Lower half of a palm-sized quadcopter's body; 200,000 a year. Datum: body axis, floor z = 0, nose to −y; mm.
- Upper shell: seam z 18, radii 18.95/17.75; sides hollowed to x ±14.5, radius 27, with a wall of 1 there. Fill its ports to z 19: 4 wide at 108°, 8.2 wide at (5, 14.4) facing 78°.
- Four arms: pivots 23.8 out on diagonals, barrel radius 4.95 from z 13.25, 7.2 wide, mid-height z 17.4. Swing 110° anticlockwise from radial; stop both ends against 10 N at 15.5. Open-stop shoulder: −40°, radius 6.
- Pivot pins: 3 diameter, ending at z 13.3; 1.4 × 5 screws from below.
- Detent springs: two 1×1.1 pegs, 3 from pivot, ±27° from outward.
- Cell 15×25×7, centre y 3.1.
- Camera 6.5×6.5×2.8, back y −14, axis z 18; barrel 5.6.
- Boards: undersides z 19 and 23.3; screws at x ±11, through spacer sleeves between the boards, 4.4 outside and 3 inside, that slip over this part's posts.
- Light pipes: 2 diameter, (±10.7, ±10.2).
- Mark corners as the propellers are: one bar clockwise (315°, 135°), two anticlockwise.

The cell, boards and camera load from above, so I make this an open tray in injection-moulded ABS, with 1 mm floors and drafted walls. A box 18.4 mm wide along the middle drops to z 9.7 to take the cell.

Ribs rise to z 19. They carry the lower board and, with 0.08 mm of play, centre the upper shell. Two posts stop 0.2 mm short of the upper board, so that its screws clamp the stack and not the posts.

Each lug has a spigot whose twelve flats, 2.92 mm across, grip the 3 mm pin while the body is turned over. The screw head sits in a recess, with 1 mm of plastic between it and the pin's end.

A shroud round each barrel ends in the open stop. 10 N × 15.5 / 5.55 mm gives 28 N there, so a gusset braces its foot. Flats on the body stop the folded arm.

The camera drops between cheeks with a lead-in. One or two raised bars under each lug mark the hand.

The model, in CadQuery:

```python
"""Lower shell."""

import cadquery as cq
from math import cos, degrees, pi, radians, sin, tan

DRAFT = 1
SLOPE = tan(radians(DRAFT))
WALL = 1.0
LEAD_IN = 0.3
PIVOT_R = 23.8
FOLD_RANGE = 110  # from radial to folded, anticlockwise
CW, CCW = -1, 1
CORNERS = {  # bearing of the pivot, fold angle, bearing of the blades, hand
    "front left": (315, 46, 6, CW),
    "rear left": (45, 41, 94, CCW),
    "rear right": (135, 42, -1, CW),
    "front right": (225, 46, 89, CCW),
}
BODY_R = 19
ROOM_R = 17.75
SEAM_Z = 18
SEAM_R = BODY_R - 0.05  # the upper shell is widest at its own lugs, above the seam; its draft leaves this radius at the seam
DOME_Z = 30.5
WAIST, WAIST_R = 14.5, 27
BELLY_Z, BELLY_HALF, BELLY_EDGE = 11.1, 17, 0.5
BOX_Z, BOX_W = 9.7, 18.4
LENS_HOLE_D = 5.8
LOW_LUG_R, LOW_LUG_Z = 5.9, 13.1
SHROUD_R = 6
POCKET_R = 5.1
STOP_ANGLE, STOP_H = 40, 3.6
PIN_D2 = 3
PIN_Z0 = 13.3
PIN_FIT, PIN_FLATS = 0.08, 12  # its seat holds it while the body is turned over to be screwed shut
SPIGOT_D, SPIGOT_Z = 4.6, 14.8
SPRING_PEG_R, SPRING_PEG_ANGLE, SPRING_PEG_D, SPRING_PEG_H, SPRING_PEG_FIT = 3, 27, 1, 1.1, 0.03
ARM_SEAM_Z = 17.4
ARM_W = 7.2
STOP_Y = ARM_W / 2 + 0.02
MARKS = {CW: 1, CCW: 2}
MARK, MARK_PITCH, MARK_H, MARK_R = (0.5, 1.8), 1.1, 0.15, 4.3
SCREW_D = 1.4
SCREW_L = 5
PILOT_D, SCREW_HOLE_D, SCREW_RECESS_D, SCREW_SEAT_Z = 1.1, 1.6, 3.1, 12.3
CELL_Z = BOX_Z + WALL
BAY_W, BAY_RIB_Y, BAY_RIB_Z = 16.2, 12.4, 16.2
CAMERA_W = 6.5
CAMERA_BACK = -14
CAMERA_DEPTH = 2.8
CAMERA_BARREL_D = 5.6
RIB_T, CHEEK_T, CRADLE_PLAY = 1.1, 1.25, 0.05
BOARD_Z = 19
TAIL_RIBS, NOSE_RIBS, WAIST_RIB_Y, LIP_PLAY = (-5, 0, 5), (-6.5, 6.5), 8.3, 0.08
POST_X = 11
POST_D = 2.8
SPACER_D = 4.4
POSTS = [(-POST_X, 0), (POST_X, 0)]
WIFI_Z = 23.3
LAMPS = [(10.7, -10.2), (10.7, 10.2), (-10.7, 10.2), (-10.7, -10.2)]
PIPE_D = 2
PIPE_FIT = 0.07
SWITCH_AT = 14.6
SWITCH_BEARING = 108
SWITCH_PORT = (4, 3.4)
CHARGER_SOCKET, CHARGER_PORT = (5, 14.4, 78), (8.2, 4.7)


def polar(r, angle):
    return r * cos(radians(angle)), r * sin(radians(angle))


SPRING_PEGS = [polar(SPRING_PEG_R, side * SPRING_PEG_ANGLE) for side in (-1, 1)]
SWITCH_SPOT = (*polar(SWITCH_AT, SWITCH_BEARING), SWITCH_BEARING)


def pivots(z=0):
    """The four pivots at height z, each with x pointing away from the body."""
    return [cq.Location((0, 0, 0), (0, 0, 1), bearing) * cq.Location((PIVOT_R, 0, z)) for bearing, *_ in CORNERS.values()]


def placed(solid, places):
    """Copies of a solid, one at each place."""
    return cq.Workplane(obj=cq.Compound.makeCompound([s.moved(place) for place in places for s in solid.vals()]))


def cone(r0, r1, z0, z1):
    """A cone about z, of radius r0 at z0 and r1 at z1."""
    return cq.Workplane(obj=cq.Solid.makeCone(r0, r1, z1 - z0, cq.Vector(0, 0, z0)))


def cylinder(d, height):
    return cq.Workplane().circle(d / 2).extrude(height)


def waist_cones(more=0):
    """The drafted hollows in the body's two sides."""
    hollow = cone(WAIST_R + more + (SEAM_Z - BOX_Z) * SLOPE, WAIST_R + more - (DOME_Z - SEAM_Z) * SLOPE, BOX_Z, DOME_Z)
    return placed(hollow, [cq.Location((x, 0, 0), (0, 0, 1), 90) for x in (WAIST + WAIST_R, -WAIST - WAIST_R)])


def turned(*points):
    """A solid of revolution about z, from the corners (r, z) of its section."""
    return cq.Workplane("XZ").polyline(points).close().revolve(360, (0, 0), (0, 1))


def pilot(depth):
    """The cored hole under z = 0 for a tapping screw, with its lead-in."""
    return turned((0, 0), (SCREW_D / 2, 0), (PILOT_D / 2, -0.2), (PILOT_D / 2, -depth), (0, -depth))


def crush_socket(d, fit, depth, flats=6):
    """A hole under z = 0 whose flats grip a round peg, with its lead-in."""
    hole = cq.Workplane().polygon(flats, (d - fit) / cos(pi / flats)).extrude(-depth)
    return hole.union(cone(d / 2 - 0.2, d / 2 + 0.1, -LEAD_IN, 0))


def marks(hand):
    """The bars that tell a propeller's hand."""
    return cq.Workplane(origin=(-MARK_R, 0, 0)).rarray(MARK_PITCH, 1, MARKS[hand], 1).rect(*MARK).extrude(-MARK_H)


def tapered(plan, z0, z1, draft=DRAFT):
    """A plan at z0, carried up or down to z1 and narrowing by the draft."""
    solid = cq.Workplane(origin=(0, 0, z0)).placeSketch(plan).extrude(abs(z1 - z0), taper=draft)
    return solid.mirror("XY", (0, 0, z0)) if z1 < z0 else solid


def flared(width, depth, y, z0, z1, draft=DRAFT):
    """A rectangle about (0, y) at z0, carried up to z1 and widening by the draft, with sharp corners."""
    more = 2 * (z1 - z0) * tan(radians(draft))
    return tapered(cq.Sketch().push([(0, y)]).rect(width + more, depth + more), z1, z0, draft)


def stop_flats(z):
    """What is cut, from the seam to z, for the flats that the barrels pass and the folded arms come up against."""
    folded = cq.Location((0, 0, 0), (0, 0, 1), FOLD_RANGE) * cq.Location((8, 0, 0))
    inner = cq.Location((-POCKET_R + 0.05 + 3 / 2, 3.6 / 2, 0))
    plan = (
        cq.Sketch()
        .push([pivot * folded for pivot in pivots()])
        .rect(12, 2 * STOP_Y)
        .push([pivot * inner for pivot in pivots()])
        .rect(3, 3.6)
        .clean()
    )
    return tapered(plan, SEAM_Z, z)


def shroud_plan(more=0):
    """The wall round the clockwise side of each barrel; its radial end is the stop of the open arm."""
    end = degrees((more - 0.02) / SHROUD_R) - STOP_ANGLE
    outside = [polar(9, end), (7, 7), (-7, 7), (-7, -1), (0, -1), polar(2, end), polar(9, end)]
    return cq.Sketch().push(pivots()).circle(SHROUD_R + 3 * more).polygon(outside, mode="s")


def gusset(*points):
    plane = cq.Plane(
        origin=(*polar(POCKET_R - 0.6, -STOP_ANGLE), 0),
        xDir=(*polar(1, 90 - STOP_ANGLE), 0),
        normal=(*polar(1, -STOP_ANGLE), 0),
    )
    return cq.Workplane(plane).polyline(points).close().extrude(2)


def webs(z):
    """Fills the corners where the wall runs on into a shroud, from the seam to z."""
    plan = (
        cq.Sketch()
        .push([(16.3, 10.6), (-16.3, -10.6)])
        .rect(3, 3.4)
        .push([(10.2, 1.5 - BELLY_HALF), (-10.2, BELLY_HALF - 1.5)])
        .rect(4.6, 3)
    )
    return tapered(plan, SEAM_Z, z)


def facing(x, y, bearing, z=0):
    """A place whose -y points at that bearing."""
    return cq.Location((x, y, z)) * cq.Location((0, 0, 0), (0, 0, 1), bearing + 90)


def port_plan(less=0):
    """The ways through the rear wall for the switch's knob and the charging plug."""
    plan = cq.Sketch()
    for spot, (width, _) in ((SWITCH_SPOT, SWITCH_PORT), (CHARGER_SOCKET, CHARGER_PORT)):
        plan = plan.push([facing(*spot) * cq.Location((0, -5 / 2, 0))]).rect(width - less, 5)
    return plan


def lower_drum():
    """The round nose and tail, and the waist between them, from the lugs up to the seam."""
    return (
        cone(SEAM_R - (SEAM_Z - LOW_LUG_Z) * SLOPE, SEAM_R, LOW_LUG_Z, SEAM_Z)
        .union(webs(LOW_LUG_Z))
        .cut(waist_cones())
    )


def lower_hull():
    """The lower shell's outside, with belly and lugs carried up to the seam."""
    belly = cq.Sketch().rect(2 * BELLY_HALF, 2 * BELLY_HALF)
    box = cq.Sketch().rect(BOX_W, 2 * BELLY_HALF)
    lug = turned((0, 0), (LOW_LUG_R - BELLY_EDGE, 0), (LOW_LUG_R, BELLY_EDGE), (SHROUD_R, SEAM_Z - BELLY_Z), (0, SEAM_Z - BELLY_Z))
    return (
        tapered(belly, SEAM_Z, BELLY_Z)
        .cut(waist_cones())
        .faces("<Z")
        .edges("%CIRCLE")
        .fillet(BELLY_EDGE)
        .union(placed(lug, pivots(BELLY_Z)))
        .union(tapered(box, SEAM_Z, BOX_Z))
        .union(lower_drum())
    )


def lip_room():
    """The room that ribs may take above the seam: just inside the upper shell's wall, and chamfered to lead it on."""
    r = ROOM_R - LIP_PLAY
    room = turned((0, SEAM_Z), (r, SEAM_Z), (r - 0.01, SEAM_Z + 0.4), (r - LEAD_IN, BOARD_Z), (0, BOARD_Z))
    r = WAIST_R + WALL + LIP_PLAY
    waist = turned((0, SEAM_Z), (r, SEAM_Z), (r + 0.01, SEAM_Z + 0.4), (r + LEAD_IN, BOARD_Z), (0, BOARD_Z))
    return room.cut(placed(waist, [cq.Location((x, 0, 0), (0, 0, 1), 90) for x in (-WAIST - WAIST_R, WAIST + WAIST_R)]))


def camera_cradle():
    """Walls beside and behind the camera with a lead-in, and the rib that it stands on"""
    width, depth = CAMERA_W + 2 * CRADLE_PLAY, CAMERA_DEPTH + 2 * CRADLE_PLAY
    pocket = (width, depth, CAMERA_BACK + CRADLE_PLAY - depth / 2)
    slot = (CAMERA_BARREL_D, 6, CAMERA_BACK - 1 - 3)
    walls = cq.Sketch().push([(0, CAMERA_BACK + CRADLE_PLAY + CHEEK_T - 3)]).rect(width + 2 * CHEEK_T, 6)
    rib = cq.Sketch().push([(0, CAMERA_BACK - 2)]).rect(RIB_T, 5)
    return (
        tapered(walls, CELL_Z, SEAM_Z)
        .cut(flared(*pocket, CELL_Z, SEAM_Z))
        .cut(flared(*slot, CELL_Z, SEAM_Z))
        .cut(flared(*pocket, SEAM_Z - 1, SEAM_Z, 22))
        .union(tapered(rib, CELL_Z, SEAM_Z - CAMERA_W / 2, DRAFT / 2))
    )


def make_lower_shell():
    floor, post_top = BELLY_Z + WALL, WIFI_Z - 0.2
    bay_ribs = cq.Sketch().rarray(BAY_W + 8.2, 2 * BAY_RIB_Y, 2, 2).rect(8, RIB_T)  # beside the battery
    rib_plan = (  # under the flight board
        cq.Sketch()
        .push(POSTS)
        .rect(RIB_T, SPACER_D + 0.4)
        .rect(2 * POST_X - BAY_W - 0.2, RIB_T)
        .reset()
        .rarray(2 * WAIST, 2 * WAIST_RIB_Y, 2, 2)
        .rect(3, RIB_T)
        .push([(x, BELLY_HALF + 0.5) for x in TAIL_RIBS] + [(x, 0.4 - BELLY_HALF) for x in NOSE_RIBS])
        .rect(RIB_T, 3)
        .clean()
    )
    ribs = tapered(rib_plan, CELL_Z, BOARD_Z, DRAFT * 0.6)
    lips = ribs.intersect(lip_room())
    # Sills fill the ports up to the board
    sills = tapered(port_plan(4 * LIP_PLAY), SEAM_Z, BOARD_Z, 3 * DRAFT).intersect(
        turned((ROOM_R, SEAM_Z), (BODY_R - 0.3, SEAM_Z), (BODY_R - 0.32, BOARD_Z), (ROOM_R + 0.02, BOARD_Z))
    )

    belly = cq.Sketch().rect(2 * BODY_R, 2 * (BELLY_HALF - WALL))
    bay = cq.Sketch().rect(BAY_W, 2 * (BELLY_HALF - WALL))
    room = (
        cq.Workplane(origin=(0, 0, LOW_LUG_Z + WALL))
        .box(2 * BODY_R, 2 * BODY_R, SEAM_Z, centered=(True, True, False))
        .union(tapered(belly, LOW_LUG_Z + WALL, floor))
        .intersect(cone(ROOM_R - (SEAM_Z - floor) * SLOPE, ROOM_R, floor, SEAM_Z))
        .cut(waist_cones(WALL))
        .union(tapered(bay, LOW_LUG_Z + WALL, CELL_Z))
        .cut(tapered(bay_ribs, floor, BAY_RIB_Z))
        .cut(ribs)
        .cut(camera_cradle())
    )

    standing = lower_drum().cut(stop_flats(LOW_LUG_Z))
    shrouds = tapered(shroud_plan((ARM_SEAM_Z - STOP_H / 2 - LOW_LUG_Z) * SLOPE), LOW_LUG_Z, SEAM_Z)
    pocket = cone(POCKET_R - (SEAM_Z - LOW_LUG_Z) * SLOPE, POCKET_R, 0, SEAM_Z - LOW_LUG_Z)
    above_lugs = (
        cq.Workplane(origin=(0, 0, LOW_LUG_Z))
        .box(4 * BODY_R, 4 * BODY_R, SEAM_Z, centered=(True, True, False))
        .cut(standing)
        .cut(shrouds)
        .cut(placed(gusset((-0.3, 0), (1.2, 0), (-0.3, 1.5)), pivots(LOW_LUG_Z)))
        .union(placed(pocket, pivots(LOW_LUG_Z)))
    )

    lens_hole = cq.Workplane("XZ", origin=(0, -BODY_R, SEAM_Z)).circle(LENS_HOLE_D / 2).extrude(2, both=True)
    shell = lower_hull().cut(above_lugs).cut(room).cut(lens_hole).union(lips).union(sills)

    # Spigots that seat the pins, sockets of the springs' pegs, screw recesses, marks of the hands
    peg_places = [pivot * cq.Location((x, y, 0)) for pivot in pivots(LOW_LUG_Z) for x, y in SPRING_PEGS]
    shell = (
        shell.union(placed(cylinder(SPIGOT_D, SPIGOT_Z - LOW_LUG_Z), pivots(LOW_LUG_Z)))
        .cut(placed(crush_socket(SPRING_PEG_D, SPRING_PEG_FIT, SPRING_PEG_H + 0.1), peg_places))
        .cut(placed(crush_socket(PIN_D2, PIN_FIT, SPIGOT_Z - PIN_Z0, PIN_FLATS), pivots(SPIGOT_Z)))
        .cut(placed(cylinder(SCREW_RECESS_D, SCREW_SEAT_Z - BELLY_Z), pivots(BELLY_Z)))
        .cut(placed(cylinder(SCREW_HOLE_D, PIN_Z0 - BELLY_Z), pivots(BELLY_Z)))
    )
    for pivot, (*_, hand) in zip(pivots(BELLY_Z), CORNERS.values()):
        shell = shell.union(placed(marks(hand), [pivot]))

    # Posts of the two boards, seats of the light pipes
    post = cone(POST_D / 2 + (post_top - floor) * SLOPE * 0.6, POST_D / 2, floor, post_top)
    return (
        shell.union(placed(post, [cq.Location((x, y, 0)) for x, y in POSTS]))
        .cut(placed(pilot(SCREW_L), [cq.Location((x, y, post_top)) for x, y in POSTS]))
        .cut(placed(crush_socket(PIPE_D, PIPE_FIT, WALL), [cq.Location((x, y, floor)) for x, y in LAMPS]))
    )


result = make_lower_shell()
```
